This wheel is the input half of an overload clutch in a toy-size servo. When someone forces the joint it must ride out of its partner at 0.13 N m, and drop back in.

Datum: the wheel's front face, z rearward.
- Driver: 9 teeth, module 0.3, 20 degrees, 0.56 mm thick on the pitch circle, tip radius 1.77, root radius 1.145; axis 5.3 away, z -0.35 to 2.95. Ratio 25:9, backlash 0.036, root clearance 0.045.
- Partner: a 2.65 mm stem through the wheel, and a flange of 5.5 mm diameter from z 2.2 to 2.9. Twelve radial grooves in its front are 0.6 wide, 0.25 deep, with 55 degree flanks, from radius 1.65 to the rim.
- Five disc springs, 5 mm across, between z 0.4 and 1.6, push rearward with 26 N, and 30 N at the skip. A 3.7 mm head holds them from z 0 to 0.4.

Other wheels pass at z -0.35 and 3.2. Greased, indoors; 200,000 yearly.

I nest the springs and the partner's flange inside the wheel, so the clutch takes no more depth than the teeth do. It is moulded in acetal, which slides well on a greased partner.

There are 25 teeth, 2.9 mm wide, with a tip radius of 4.11 mm. They carry 0.13 / 0.0039 = 33 N. The springs' pocket is 5.1 mm wide and 1.6 deep; the rear recess is 5.6 wide and 0.7 deep. Between them stands a 0.6 mm web, which takes the springs' push. At the recess, 0.69 mm remains under the tooth roots.

Twelve dogs rise 0.2 mm from the web, with the grooves' 55 degree flanks. They are 0.05 mm lower than the grooves are deep, so their tips stay free. Their outer ends run into the recess's wall, which supports them.

The bore is 2.7 mm, free to slide and turn on the stem. The gate's pip lies in a small dimple in the front rim.

The part in CadQuery (millimetres):

```python
"""Clutch wheel. The springs lie in its front, and the dogs at the bottom of a recess in its back."""

import math
import cadquery as cq

LEAD_IN = 0.15
GATE_MARK_DEEP = 0.2
UP, DOWN = 90, 270
FAST_BACKLASH, FAST_CLEARANCE = 0.2, 0.35  # the two meshes next to the motor run free when hot
BACKLASH, ROOT_CLEARANCE = 0.12, 0.15  # the three slow ones keep their teeth short and thick
SECOND_MESH = dict(
    module=0.25, angle=25, centres=5.3, counts=(11, 32), tips=(1.69, 4.11), thick=1.85,
    fillets=(0.6, 0.7), backlash=FAST_BACKLASH, clearance=FAST_CLEARANCE, way=UP,
)
THIRD_MESH = dict(
    module=0.3, angle=20, centres=SECOND_MESH["centres"], counts=(9, 25), tips=(1.77, 4.11), thick=1.86,
    fillets=(0.44, 0.6), backlash=BACKLASH, clearance=ROOT_CLEARANCE, way=DOWN,
)
FOURTH_MESH = {**THIRD_MESH, "way": UP}
RUNNING_PLAY = 0.05
END_PLAY, PASSING = 0.1, 0.15  # for what is moulded to the usual 0.1
FIRST_Z, FIRST_WIDE = 1.45, 0.8
SECOND_WIDE = 0.8
THIRD_WIDE = 1.1
CLUTCH_WIDE = 2.9
THRUST_PLAY = 0.05  # at each of a pin's three thrust faces
WHEEL_GAP = 0.2
SECOND_Z = FIRST_Z + FIRST_WIDE + 3 * THRUST_PLAY + WHEEL_GAP
THIRD_Z = SECOND_Z + SECOND_WIDE + 4 * THRUST_PLAY + WHEEL_GAP
CLUTCH_Z = THIRD_Z + THIRD_WIDE + 3 * THRUST_PLAY + WHEEL_GAP
BORE_LEAD = 0.1
SMALL_GATE_MARK = 0.9
SMALL_PIP = 0.4
DOGS, DOG_HIGH, DOG_FOOT, DOG_RAMP, DOG_INNER, DOG_OUTER = 12, 0.2, 0.6, 55, 1.85, 2.75
DISCS = 5
DISC_D = 5
DISC_FITTED = 0.24
STEM_D = 2.65
STEM_HEAD_HIGH = 0.4
CLUTCH_WEB = 0.6
SPRING_Z = CLUTCH_Z + STEM_HEAD_HIGH
DOG_Z = SPRING_Z + DISCS * DISC_FITTED + CLUTCH_WEB
CLUTCH_FLANGE = CLUTCH_Z + CLUTCH_WIDE - DOG_Z  # the partner's flange lies flush in the wheel
WHEEL_GATE_X = 3


def rearward(z):
    return cq.Plane((0, 0, z), (1, 0, 0), (0, 0, 1))


def forward(z):
    return cq.Plane((0, 0, z), (-1, 0, 0), (0, 0, -1))


def polar(r, angle):
    return cq.Vector(r * math.cos(angle), r * math.sin(angle))


def involute(angle):
    return math.tan(angle) - angle


def gear_pair(module, angle, centres, counts, tips, thick, fillets, backlash, clearance, way):
    """Pinion and wheel of a mesh. The pinion shows the wheel a tooth, and the wheel shows it a gap."""
    angle, both = math.radians(angle), sum(counts)
    working = math.acos(module * both / 2 * math.cos(angle) / centres)
    wheel_thick = math.pi + both * (involute(working) - involute(angle)) - backlash - thick
    firsts = math.radians(way), math.radians(way + 180 + 180 / counts[1])
    pair = []
    thicks = thick, wheel_thick
    for count, tip, mate_tip, thick, rounding, first in zip(counts, tips, reversed(tips), thicks, fillets, firsts):
        base = module * count / 2 * math.cos(angle)
        root = centres - mate_tip - clearance * module
        foot = max(base + module / 100, root + rounding * module)
        pair.append((count, base, root, foot, tip, thick / count + involute(angle), first))
    return pair


THIRD_PINION, CLUTCH_WHEEL = gear_pair(**FOURTH_MESH)


def gear_outline(count, base, root, foot, tip, half_base, first):
    """Involute flanks, joined by full root fillets that run tangent into them."""
    def half(r):
        return half_base - involute(math.acos(base / r))

    def side(r, middle, way):
        return polar(r, middle + way * half(r))

    step, slant = 2 * math.pi / count, math.acos(base / foot)
    half_gap = step / 2 - half(foot)
    handle = 4 / 3 * (foot * math.cos(half_gap) - root) / math.cos(half_gap + slant)
    radii = [foot + (tip - foot) * share for share in (0, 0.12, 0.35, 0.65, 1)]
    outline = cq.Workplane("XY")
    for k in range(count):
        middle = first + k * step
        start, end, gap = side(foot, middle, 1), side(foot, middle + step, -1), middle + step / 2
        outline = (
            outline.spline([side(r, middle, -1) for r in radii])
            .threePointArc(polar(tip, middle), side(tip, middle, 1))
            .spline([side(r, middle, 1) for r in reversed(radii)])
            .bezier([start, start - polar(handle, gap - half_gap - slant), end - polar(handle, gap + half_gap + slant), end])
        )
    return outline.close()


def bore(plane, d, deep, mouth=None):
    """Cutter for a hole with a 45 degree lead-in, sunk along the plane's normal."""
    lead = LEAD_IN if mouth is None else (mouth - d) / 2
    cone = cq.Solid.makeCone(d / 2 + lead, d / 2, lead, plane.origin, plane.zDir)
    return cq.Workplane(plane).circle(d / 2).extrude(deep).union(cq.Workplane(obj=cone))


def gate_mark(x, d, pip):
    """Cutter for the dimple that keeps a pin gate's pip level with the face."""
    dimple = cq.Solid.makeCone(d / 2, d / 2 - GATE_MARK_DEEP, GATE_MARK_DEEP, cq.Vector(x, 0, 0))
    return cq.Workplane(obj=dimple).cut(cq.Workplane("XY").center(x, 0).circle(pip / 2).extrude(GATE_MARK_DEEP))


def dog(z):
    """One of the clutch's radial ridges, with a ramp on each side."""
    foot = DOG_FOOT / 2
    top = foot - DOG_HIGH / math.tan(math.radians(DOG_RAMP))
    return (
        cq.Workplane("YZ", origin=(DOG_INNER, 0, z))
        .polyline([(-foot, 0), (foot, 0), (top, DOG_HIGH), (-top, DOG_HIGH)])
        .close()
        .extrude(DOG_OUTER + PASSING - DOG_INNER)
    )


dog_z = DOG_Z - CLUTCH_Z
wheel = gear_outline(*CLUTCH_WHEEL).extrude(CLUTCH_WIDE)
wheel = wheel.cut(bore(forward(CLUTCH_WIDE), 2 * DOG_OUTER + END_PLAY, CLUTCH_FLANGE))
for k in range(DOGS):
    wheel = wheel.union(dog(dog_z).rotate((0, 0, 0), (0, 0, 1), 360 * k / DOGS))
wheel = (
    wheel.cut(bore(rearward(0), DISC_D + END_PLAY, dog_z - CLUTCH_WEB, DISC_D + END_PLAY + 2 * BORE_LEAD))
    .cut(bore(forward(dog_z), STEM_D + RUNNING_PLAY, CLUTCH_WEB, STEM_D + 2 * BORE_LEAD))
    .cut(gate_mark(WHEEL_GATE_X, SMALL_GATE_MARK, SMALL_PIP))
)

result = wheel
```
